A servo rotor needs a place at each end of its magnets where metal can be removed for balancing. Please design that piece; two go in each motor, 100,000 a year.

It sits on a steel shaft seat of 25.08 mm, h7, directly beside the end of a magnet ring 33.7 mm across. It must not draw off the magnets' field. Beside the magnet, 10 mm of length is free, and the fixed parts round it leave a bore of 35.2 mm. The rotor turns at up to 5,000 rpm and reaches 117 °C at worst; the piece may not slip or creep at that temperature. Low inertia matters.

Aluminium is non-magnetic, light and easy to drill, so it suits a ring beside the magnets. It is turned from 6061-T6 tube: 33 mm outside, 5 mm long, with a 25 mm H7 bore. At 33 mm it stays below the magnets and clears the fixed parts by 1.1 mm a side.

The fit is a shrink of 0.08 mm at most and 0.038 mm at least. Aluminium outgrows steel by 25 × 11.5e-6 × 97 = 0.028 mm at 117 °C, so even the loosest pair still grips. Heated to 180 °C, the bore opens by 25 × 23e-6 × 160 = 0.092 mm and the ring drops on.

The tightest fit stresses the bore to about 0.08 / 25 × 70,000 = 224 MPa, which is why the temper is T6, with a yield near 275 MPa. All edges have 0.3 mm chamfers, which also lead the ring on from either side.

CAD program (OpenSCAD, mm):

```openscad
// Balance ring.

$fn = 96;

lead_in = 0.3;
collar_d = 25;
balance_d = 33;
balance_l = 5;

// Outline of a shaft from its steps [diameter, from, to, chamfer at the start, chamfer at the end].
function stepped(steps) = [
    for (s = steps)
        let (r = s[0] / 2, z0 = s[1], z1 = s[2], c0 = s[3], c1 = s[4])
        each concat(
            c0 > 0 ? [[r - c0, z0]] : [],
            [[r, z0 + c0], [r, z1 - c1]],
            c1 > 0 ? [[r - c1, z1]] : []
        )
];

function bore_with_lead_ins(d, length, size = lead_in) = [
    [d / 2 + size, length],
    [d / 2, length - size],
    [d / 2, size],
    [d / 2 + size, 0]
];

// Revolves a section of [radius, z] about Z.
module turned(points) {
    rotate_extrude() polygon(points);
}

turned(concat(
    stepped([[balance_d, 0, balance_l, lead_in, lead_in]]),
    bore_with_lead_ins(collar_d, balance_l)
));
```
